Under the nose of a robot cleaner two of these contacts touch the sprung pins of a dock and bring in 19 V at up to 0.8 A. Each lies in a recess of the moulded floor, 20 × 21 mm and 0.3 mm deep; the floor's inner face is 3.3 mm above its underside, and two slots of 5.2 × 1.3 mm pass through it, centred 8.8 mm either side of the recess's middle along its longer side, with their length across it. Inside, the lead ends in a push-on receptacle for a 2.8 × 0.5 mm blade, no tool reaches the back of the floor at assembly, and 100,000 contacts are needed a year.

The receptacle wants a 0.5 mm blade, so I stamp the whole contact from 0.5 mm brass, which conducts and bends well. Nickel plate keeps the face from tarnishing. A progressive die suits 100,000 a year.

The face is 18 mm wide and, over the bends, 18 mm long. It seats in the recess and stands 0.2 mm below the floor, so the dock's pins meet metal first. A tab folds up at each end with an inner radius of 0.5 mm.

Each tab is 5 mm wide in its slot. Just above the floor's inner face it widens to 5.9 mm. These barbs squeeze through the 5.2 mm slot and then hold the contact for good, from one push outside. Above them the tab narrows to the 2.8 mm blade, 6.5 mm long, with a 1.2 mm hole where the receptacle clicks in. Both tabs carry a blade, so the contact fits either way round.

The model, in CadQuery:

```python
"""Charging pad."""

import math
import cadquery as cq

WALL = 3.3
PAD_W = 18
PAD_T = 0.5
PAD_TAB = 5
PAD_TAB_H = 12.5
PAD_EYE = 1.2
PAD_SUNK = 0.3
PAD_BARB, PAD_BLADE = 0.45, (2.8, 6.5)  # standard 2.8 x 0.5 tab for a push-on receptacle


def pad_tab():
    """Half outline of a charging pad's barbed tab: across, and height above the pad's face."""
    shoulder, blade, neck = WALL - PAD_SUNK + PAD_T + 0.05, PAD_BLADE[0] / 2, PAD_TAB_H - PAD_BLADE[1]
    return [(PAD_TAB / 2, 2 * PAD_T), (PAD_TAB / 2, shoulder), (PAD_TAB / 2 + PAD_BARB, shoulder), (PAD_TAB / 2 + PAD_BARB, shoulder + 0.6),
            (blade, neck), (blade, PAD_TAB_H - 0.8), (blade - 0.3, PAD_TAB_H)]


edge = PAD_W / 2 - 2 * PAD_T
diagonal = math.sqrt(0.5)

bend = (
    cq.Workplane("YZ", origin=(0, edge, 2 * PAD_T))
    .moveTo(0, -2 * PAD_T)
    .threePointArc((2 * PAD_T * diagonal, -2 * PAD_T * diagonal), (2 * PAD_T, 0))
    .lineTo(PAD_T, 0)
    .threePointArc((PAD_T * diagonal, -PAD_T * diagonal), (0, -PAD_T))
    .close()
    .extrude(PAD_TAB / 2, both=True)
)
tab = (
    cq.Workplane("XZ", origin=(0, PAD_W / 2, 0))
    .polyline(pad_tab() + [(-x, z) for x, z in pad_tab()[::-1]])
    .close()
    .moveTo(0, PAD_TAB_H - 2)
    .circle(PAD_EYE / 2)  # the receptacle clicks in here
    .extrude(PAD_T)
    .union(bend)
)

result = (
    cq.Workplane("XY")
    .box(PAD_W, 2 * edge, PAD_T, centered=(True, True, False))
    .edges("|Z")
    .fillet(1)
    .union(tab)
    .union(tab.mirror("XZ"))
)
```
